In a walking desk robot a lithium pouch cell of 28 g stands on the floor of the body, close to the rear wall. The cell is 30 mm wide, 11 mm thick and 42 mm high; the top 5 mm is a thinner cap with its protection board, which should not be pressed. Ribs guide the cell at both sides, but toward the front only a frame 4 mm high stands before its foot. There is 1 mm between cell and wall. This part must keep the cell in its place through steps and knocks without a hard point against the pouch. It is needed 400 times a year, at 10 to 35 °C.

The pouch must be held over an area, not at a point, so I use a sheet of foam with adhesive on both faces, cut on the laser. At 1 mm it fills the gap without pressing on the cell.

The pad is 24 × 28 mm. That stays 3 mm inside the cell's sides and, centred on the 37 mm below the cap, 4.5 mm from either end, so the cap is free. The bond has 24 × 28 = 672 mm². A knock of 50 g pulls with 0.028 × 9.81 × 50 = 14 N, or 0.02 MPa on the adhesive. The corners are rounded to R1 against peeling.

The part in build123d (millimetres):

```python
"""Cell pad."""

from build123d import *

CELL_PAD = (24, 28)
CELL_PAD_T = 1

with BuildPart() as pad:
    with BuildSketch():
        RectangleRounded(*CELL_PAD, 1)
    extrude(amount=CELL_PAD_T)

result = pad.part
```
